Design the head-end length of a chip conveyor's coolant pan, 200 a year, which holds water-based coolant 62 mm deep and feeds a 20 L/min pump. Lengths count from its butt joint with the tail length (690 mm wide, 159 high), heights from the underside: an end plate closes it at 2,100, a 690 mm wide deck covers the last 120 with its underside at 112, cross tubes support it at 0, 1,000 and 1,900, and a conveyor with chips, 580 kg at most, stands on bars across its floor at 0, 1,000 and 1,590. On the left, a screen's slotted field, 124 x 80 mm, centred at 1,630 and 58 up, leads to an outside sump; on the right a sight gauge has M10 bolts at 1,780, 29 and 105 up; an M20 drain plug's boss sits under the floor at 2,020, 200 right of centre.

Tight corners and a load of 580 kg settle this part. It is 3 mm S235 sheet, laser cut, with both walls folded up, so no seam runs along the wet lower corners; then it is painted.

The 159 mm walls also act as beams between the cross tubes. With all 5,700 N on the bar at 1,590, the right wall alone would see (5,700 × 590 × 310 / 900) / (3 × 159² / 6) = 92 N/mm², which S235 carries. Toward the end plate the walls fall to 112 mm, where the deck lies on them.

The window in the left wall, 130 × 80 mm, leaves the screen's slots free. Its lower 47 mm are under coolant, so 20 L/min passes at 333 / (13 × 4.7) = 5.5 cm/s. Holes of 10.5 mm take the gauge's bolts, and one of 22 mm the drain.

The outline is broken by 0.4 mm for hands, but the joint's end stays square for its butt weld.

CAD program (FreeCAD, mm):

```python
"""Pan."""

import FreeCAD as App
import Part
from FreeCAD import Vector

T = 3  # casing and pan
SHEET_BREAK = 0.4  # ground on the open cut edges of pieces that are too large to tumble
PAN_W, PAN_L, PAN_FRONT, PAN_RIM, PAN_BOTTOM = 690, 3505, -155, 356, 197
PAN_HALF = PAN_W / 2
PAN_REAR = PAN_FRONT + PAN_L
LEDGE_Z = 312
RIM_END, DECK_L = 3130, 120
PAN_SEAM = 1250  # two lengths, butt welded over a cross member and ground flush
GAUGE_Y, GAUGE_Z, GAUGE_CENTRES, GAUGE_HOLE = 3030, 264, 76, 10.5
PAN_DRAIN = (200, 3270)
PLUG_HOLE = 22
SUMP_Y = 2790
SUMP_L = 180
SUMP_WINDOW, SCREEN_Y, SCREEN_Z = (130, 80, 5), SUMP_Y + SUMP_L / 2, 255  # a screen that lifts out of two guides covers the window


def trough(half, length, bottom, top, radius):
    """A block with its two long bottom edges rounded."""
    box = Part.makeBox(2 * half, length, top - bottom, Vector(-half, 0, bottom))
    edges = [e for e in box.Edges if e.BoundBox.YLength > 1 and e.CenterOfMass.z < bottom + 1]
    return box.makeFillet(radius, edges)


def pan_channel(length):
    """Floor and both walls; origin under the front edge."""
    rim = PAN_RIM - PAN_BOTTOM
    outside = trough(PAN_HALF, length, 0, rim, 2 * T)
    inside = trough(PAN_HALF - T, length, T, rim, T)
    return outside.cut(inside)


def pan_blank():
    rim, deck, length = PAN_RIM - PAN_BOTTOM, LEDGE_Z - T - PAN_BOTTOM, PAN_REAR - PAN_SEAM
    pan = pan_channel(length)

    # the walls fall to the rear deck
    corners = [(RIM_END - PAN_SEAM, rim), (length - DECK_L, deck), (length, deck), (length, rim)]
    points = [Vector(-PAN_HALF, y, z) for y, z in corners]
    fall = Part.Face(Part.makePolygon(points + points[:1])).extrude(Vector(PAN_W, 0, 0))
    pan = pan.cut(fall)

    for side in (-1, 1):
        z = GAUGE_Z - PAN_BOTTOM + side * GAUGE_CENTRES / 2
        pan = pan.cut(Part.makeCylinder(GAUGE_HOLE / 2, PAN_HALF, Vector(0, GAUGE_Y - PAN_SEAM, z), Vector(1, 0, 0)))

    # window into the pump's sump
    width, height, radius = SUMP_WINDOW
    corner = Vector(-PAN_HALF, SCREEN_Y - PAN_SEAM - width / 2, SCREEN_Z - PAN_BOTTOM - height / 2)
    window = Part.makeBox(PAN_HALF, width, height, corner)
    window = window.makeFillet(radius, [e for e in window.Edges if e.BoundBox.XLength > 1])
    pan = pan.cut(window)

    x, y = PAN_DRAIN
    return pan.cut(Part.makeCylinder(PLUG_HOLE / 2, 3 * T, Vector(x, y - PAN_SEAM, -T)))


blank = pan_blank()
rear, deck = PAN_REAR - PAN_SEAM, LEDGE_Z - T - PAN_BOTTOM

# both sides of the wall tops and of the rear end; the seam stays square
edges = [
    e for e in blank.Edges
    if e.Length > T + 0.01 and (e.CenterOfMass.y > rear - 0.01 or e.CenterOfMass.z > deck - 0.01)
]
sheet = blank.makeChamfer(SHEET_BREAK, edges)

result = sheet
Part.show(result)
```
